One blade of a two-blade folding propeller, 900 mm across, for a crop-spraying drone. Seen from above it turns clockwise.

- It swings on a 14.04 mm steel post, 35 mm from the rotor's axis. The other blade's post is 70 mm away.
- Hub and top plate leave 12.1 mm of height round the post, which includes two plastic washers 26 mm across and 1 mm thick.
- Lift: 61 N at 2,850 rpm for most of its life; 108 N at 3,800 rpm in bursts.
- It must fold at least 90° either way by hand, and pull itself straight when turning.
- It works wet with pesticide, in sun, from 0 to 40 °C.
- 4,000 a year.

Centrifugal pull rules the root. A blade of about 0.12 kg centred 0.19 m from the rotor's axis pulls 0.12 x 0.19 x 398² = 3.6 kN at full speed. On a 14 mm post through a 10 mm eye that is 26 MPa.

I mould it in PPS with 40% glass: stiff, and hardly changed by water. The eye has two flats 10 mm apart for the washers and a 14.25 mm bore, so it swings freely.

From the eye the shank runs into the aerofoil without a step: 39 mm wide at first, it is 61 mm wide and 5.4 mm thick at radius 110. The chord peaks at 76 mm at radius 145, set at 20.5°, and falls to 14 mm at 9° at the tip.

A solid root would cool slowly and leave voids. Five flutes core it from above and below in turn and run along the pull. A sixth goes round the heel, in the top, because lift stretches the underside. A spin and fatigue test must confirm the bore.

The model, in CadQuery:

```python
"""Blade CW. The origin is on the post's axis, midway between the eye's flats; x points to the tip and z up. Radii count from the rotor's axis, at x = -35."""

from math import cos, radians, sin, tan
import cadquery as cq

BLADE_AT, ROOT_D, SHANK_W = 35, 40, 39
ROOT_T, ROOT_FLAT, BLADE_PIN, ROOT_PLAY = 10, 46, 14, 0.25  # the eye has two flats for its washers
SHANK_ROWS = [(12, SHANK_W, 12, 0, 0), (BLADE_AT, SHANK_W, 12, 0, 0), (58, SHANK_W, 9, 0, 0)]
BLADE_ROWS = [*SHANK_ROWS, (80, 46, 7.8, 8, -0.5), (110, 61, 5.4, 18, 0), (145, 76, 4.4, 20.5, 0), (190, 75, 4.4, 18, 1),
              (250, 65, 4.4, 15, 4), (320, 52, 4.3, 12, 8), (390, 38, 3.5, 10, 12), (430, 27, 2.7, 9, 15), (450, 14, 2, 9, 16)]  # moulded coarse, as it untwists 1 degree at full speed
BLADE_EDGE, SHANK_EDGE, SHANK_TO = 0.9, 12, 190  # the trailing edge grows blunt toward the shank, for stiffness
EDGE_CROWN = 0.2  # the trailing edge is crowned by this share of its thickness, for draft
FLUTES = {1: [((9, 6.5), (5.5, 7.5)), ((9, -6.5), (-8.5, 2.5))],  # in the top: where each starts (x, y), and where its floor has run out (y, z)
          -1: [((7.5, 12.5), (12.5, 4)), ((12, 0), (0, 0.5)), ((7.5, -12.5), (-20.5, -8))]}  # in the underside
FLUTE_W, FLUTE_END, FLUTE_FLOOR, FLUTE_ROUND = 2.3, 105, 0.8, 0.4  # the floor starts so far past the blade's middle, and is rounded by this share of the width
HEEL_FLUTE = (13.4, 200, 3.6)  # round the eye, in its top, away from the side that lift stretches: radius, angle, width
AEROFOIL = [(0.03, 0.66), (0.11, 0.95), (0.25, 1), (0.5, 0.75), (0.78, 0.27)]  # share of the chord, share of the thickness; the mass lies forward, against flutter
DRAFT = 1
SIDES = (1, -1)


def blade_point(row, along, above, hand):
    """A point of a blade section: along the chord from the leading edge (0 to 1), and above its cambered middle line."""
    radius, chord, _, angle, rise = row
    lead = SHANK_W / 2 / chord if radius < 100 else 0.35
    u, v, a = (lead - along) * chord, above + chord * angle / 120 * along * (1 - along), radians(angle)
    return cq.Vector(radius - BLADE_AT, hand * (u * cos(a) - v * sin(a)), rise + u * sin(a) + v * cos(a))


def blade_section(row, hand):
    edge = BLADE_EDGE + (SHANK_EDGE - BLADE_EDGE) * max(0, (SHANK_TO - row[0]) / (SHANK_TO - BLADE_AT)) ** 3
    half = [(along, max(share * row[2], edge if along >= 0.5 else 0) / 2) for along, share in AEROFOIL] + [(1 - EDGE_CROWN * edge / row[1], edge / 2)]
    points = [blade_point(row, along, above, hand) for along, above in (*half[::-1], (0, 0), *((a, -h) for a, h in half))]
    return cq.Wire.assembleEdges([
        cq.Edge.makeSpline(points, parameters=list(range(len(points)))),
        cq.Edge.makeThreePointArc(points[-1], blade_point(row, 1, 0, hand), points[0]),
    ])


def flute(slot, width):
    """A drafted groove with a rounded floor, which lies on z = 0."""
    return slot.extrude(ROOT_T, taper=-DRAFT).faces("<Z").edges().fillet(FLUTE_ROUND * width).val()


def blade_flutes(hand, face):
    """They core the shank from below and above in turn, so that it is a corrugated wall whose ribs run unbroken from the eye into the aerofoil."""
    cuts = []
    for (x0, y0), (y1, z1) in FLUTES[face]:
        start, end = cq.Vector(x0, hand * y0, -face * FLUTE_FLOOR), cq.Vector(FLUTE_END, hand * y1, z1)
        run = end - start
        slot = cq.Workplane("XY").slot2D(run.Length + FLUTE_W, FLUTE_W)
        plane = cq.Plane((start + end) * 0.5, xDir=run, normal=run.cross(cq.Vector(0, 0, face)).cross(run))
        cuts.append(flute(slot, FLUTE_W).moved(cq.Location(plane)))
    if face > 0:
        radius, wrap, width = HEEL_FLUTE
        outer, inner = radius + width / 2, radius - width / 2
        c, s = cos(radians(180 - wrap / 2)), sin(radians(180 - wrap / 2))
        bow = (
            cq.Workplane("XY")
            .moveTo(outer * c, outer * s)
            .threePointArc((-outer, 0), (outer * c, -outer * s))
            .tangentArcPoint((inner * c, -inner * s), relative=False)
            .threePointArc((-inner, 0), (inner * c, inner * s))
            .tangentArcPoint((outer * c, outer * s), relative=False)
            .close()
        )
        cuts.append(flute(bow, width).moved(cq.Location((0, 0, -FLUTE_FLOOR))))
    return cuts


hand = -1

heel = ROOT_D / 2 - ROOT_T * tan(radians(DRAFT))
part = cq.Workplane(obj=cq.Solid.makeLoft([blade_section(row, hand) for row in BLADE_ROWS]))
for way in SIDES:
    part = part.cut(cq.Workplane("XY").box(ROOT_FLAT, ROOT_FLAT, ROOT_T).translate((0, 0, way * ROOT_T)))
part = part.cut(
    cq.Workplane("YZ")
    .polyline([(heel, -ROOT_T), (ROOT_D, -ROOT_T), (ROOT_D, ROOT_T), (heel, ROOT_T), (ROOT_D / 2, 0)])
    .close()
    .revolve(180, (0, 0), (0, 1))
)
for face in SIDES:
    for groove in blade_flutes(hand, face):
        part = part.cut(cq.Workplane(obj=groove))
part = part.cut(cq.Workplane("XY").circle((BLADE_PIN + ROOT_PLAY) / 2).extrude(ROOT_T, both=True))

result = part
```
